An industrial arm is carried by fork truck. On each side of its base one part holds two steel loops that the tines pass through.

Positions are from the arm's upright axis: x along the tines, y outward.

- Seat: a flat iron ledge, x ±115, from y 203 to y 297. A wall rises at y 203.
- Loops: each is 97 mm long in x and 193 mm wide in y, of 10 mm strip, and stands on the part's top. Their centres are at x ±181.5, y 365.5. They are mild steel and stay on for good.
- Load: 5.9 kN upward through the two loops together, half of a 1,200 kg lift.
- The part must come off if the cell has no room for it.
- Indoor use, wet and dusty.
- 300 a year.

The plate is a cantilever: the ledge ends at y 297 and the loops reach y 462. I cut it from 15 mm S235, which welds readily to the loops, and laser cutting needs no tool at 300 a year.

Five M12 screws hold it down, three at y 274 and two at y 234. The outer legs of the loops carry half the load 183 mm beyond the first row: 2.95 kN × 183 mm = 540 N m. Across the plate there, less three 13.5 mm holes, the section modulus is 15,700 mm³, so the stress is 34 MPa. That leaves room for jolts, and for the load not spreading over the whole width.

The plate is 460 mm wide, flush with the loops' ends. Its wide part stops at y 241, and only a tongue over the ledge runs further in, where there is iron under it. The tongue stays clear of the wall, and its edge is slightly hollowed.

The part in CadQuery (millimetres):

```python
"""Fork plate. Its underside lies at z = 0, and outward is -y."""

import cadquery as cq

CLEARANCE = {3: 3.4, 4: 4.5, 5: 5.5, 6: 6.6, 8: 9, 10: 11, 12: 13.5, 16: 17.5}

FORK_THICK = 15
FORK_SCREWS = [(-88, -274), (0, -274), (88, -274), (-88, -234), (88, -234)]
FORK_HALF, FORK_OUT, FORK_IN = 230, -462, -241
FORK_EDGE = [
    (-FORK_HALF, FORK_OUT),
    (FORK_HALF, FORK_OUT),
    (FORK_HALF, FORK_IN, 6),
    (130, FORK_IN, 10),
    (112, -208, 8),
    (0, -226, 200),
    (-112, -208, 8),
    (-130, FORK_IN, 10),
    (-FORK_HALF, FORK_IN, 6),
]

plate = cq.Workplane("XY").polyline([corner[:2] for corner in FORK_EDGE]).close().extrude(FORK_THICK)

for x, y, radius in FORK_EDGE[2:]:
    corner = cq.selectors.NearestToPointSelector((x, y, FORK_THICK / 2))
    plate = plate.edges("|Z").edges(corner).fillet(radius)

plate = (
    plate.faces(">Z")
    .workplane(origin=(0, 0, FORK_THICK))
    .pushPoints(FORK_SCREWS)
    .hole(CLEARANCE[12])
)

result = plate
```
